Two scrubbing brushes lie in line across the tail of a pool robot. Wheels carry their outer ends; this part carries both inner ends in the middle.

Datum: brush axis, with x from the robot's centre plane; mm.

- Brush barrels: hollow, 51 bore, ends at x ±9.5 with a collar 60.4 across. Brush fins start at x ±11 and reach a radius of 43.8.
- Chassis roof: 52 above the axis and 3 thick, flat to 29 ahead of the axis, then rounded down at a radius of 30 to a wall 58 ahead. One 4.2 × 19 screw comes down through it, right over the axis.
- Two ribs under the roof, 3.4 apart about the centre plane, lie 10 to 26 ahead of the axis and hang down 6.
- Turns at 52 rpm both ways, lubricated only by pool water with grit in it.
- The barrels must flood quickly, so air has to escape at their inner ends.
- Worst load 55 N upward, when the full robot is set down on its tail.
- Yearly need: 30,000.

The bearings run wet, with grit and no grease, so the part is acetal, which slides well on plastic barrels without oil. Moulding makes both journals and the hanger in one piece.

Each journal is 50.7 mm across, 0.3 mm smaller than the bore, so grit passes through. It bears in the barrel over about 8.6 mm. On both journals together 55 N presses with less than 0.1 N/mm².

A web 3 mm thick rises between the barrels to the roof. Its top edge runs forward between the two ribs, which stop it from turning, so one screw is enough. The screw threads into a boss in the web, with about 16 mm of engagement. The web's upper front corner is rounded to 16 mm, which clears the curve of the roof by 0.3 mm. Rounded to 14 mm, it would clear by only 0.06 mm, less than mouldings vary, so it could touch before the boss seats.

The journals are open tubes, and the web is open inside them. Two slots 8 mm wide in each neck let the air out of the barrels. The mould parts in the web, and one slide forms the screw hole.

The model, in CadQuery:

```python
"""Rear support. The brush axis is z here, which is the brief's x; y points up and x astern."""

import math
import cadquery as cq

WALL = 2.5
FINE = 0.6  # draft of ribs, bores and long walls
CORNER = WALL / 2
PLAY = 0.3  # on the diameter of plain bearings, so that grit passes
PILOT, BOSS = 3.3, 9  # for 4.2 A4 screws for plastics
PITCH = 10.85  # of the teeth inside the track
REAR_TEETH = 20
BACK = 3.9
FIN = 5.5
REAR_R = PITCH * REAR_TEETH / (2 * math.pi)
BRUSH_X = (9.5, 123.5)
REAR_CORE_D = 56
FLOOD_SLOT, FLOOD_ANGLES = 8, (58, 300)  # in the supports' necks
REAR_ARCH = [(120, 5), (260, 5), (260, 96), (122, 96, 30)]


def lean(height, draft=FINE):
    return abs(height) * math.tan(math.radians(draft))


def support(d, height, plate):
    """Hangs from the chassis on one screw and carries the inner ends of two brushes; slots in its necks let the air out of their cores."""
    journal, shoulder = d - 2 * WALL - PLAY, BRUSH_X[0] - 0.4
    half = [(journal - 3.8, 0), (d + 3, 0), (d + 3, 1.5), (d - 2.4, 1.5), (d - 2.6, shoulder), (journal, shoulder), (journal - 0.2, shoulder + 9), (journal - 1.2, shoulder + 10), (journal - 3.3, shoulder + 10)]
    hanger = (
        cq.Workplane("XZ")
        .polyline([(across / 2, z) for across, z in half])
        .close()
        .revolve(360, (0, 0), (0, 1))
        .mirror("XY", union=True)
    )
    hanger = hanger.edges().filter(
        lambda e: e.geomType() == "CIRCLE" and abs(e.radius() - (d - 2.4) / 2) < 0.01
    ).fillet(CORNER)
    hanger = hanger.union(plate.cut(cq.Workplane("XY").cylinder(3, journal / 2)))

    x0, depth = journal / 2 - 5, shoulder + 9.5
    slot = (
        cq.Workplane("XY", origin=((x0 + d) / 2, 0, 1.5))
        .rect(d - x0, FLOOD_SLOT)
        .workplane(offset=depth)
        .rect(d - x0 + 2 * lean(depth), FLOOD_SLOT + 2 * lean(depth))
        .loft(ruled=True)
    )
    for angle in FLOOD_ANGLES:
        flood = slot.rotate((0, 0, 0), (0, 0, 1), angle)
        hanger = hanger.cut(flood).cut(flood.mirror("XY"))

    # A round boss, narrowing toward the chassis
    root, r = d / 2 - 3, (BOSS - 0.4) / 2
    boss = (
        cq.Workplane("XY")
        .polyline([(0, root), (r, root), (r - lean(height - root), height), (0, height)])
        .close()
        .revolve(360, (0, 0), (0, 1))
    )
    # The hole that a screw forms its thread in, with a lead-in
    floor, r = d / 2 - 2.6, (PILOT + 0.1) / 2
    pilot = (
        cq.Workplane("XY")
        .polyline([(0, floor), (r - lean(height - floor, 0.52), floor), (r, height - 0.6), (r + 0.55, height + 0.1), (0, height + 0.1)])
        .close()
        .revolve(360, (0, 0), (0, 1))
    )
    return hanger.union(boss).cut(pilot)


height = REAR_ARCH[2][1] - (REAR_R + BACK + FIN)

plate = (
    cq.Workplane("XY")
    .moveTo(-8, -20)
    .lineTo(20, 10)
    .lineTo(7, height - 0.4)
    .lineTo(-46 + 16, height - 0.4)
    .tangentArcPoint((-46, height - 0.4 - 16), relative=False)  # the rounded corner clears the roof's curve by 0.3
    .lineTo(-46, 20)
    .close()
    .extrude(1.5, both=True)
)

result = support(REAR_CORE_D, height, plate)
```
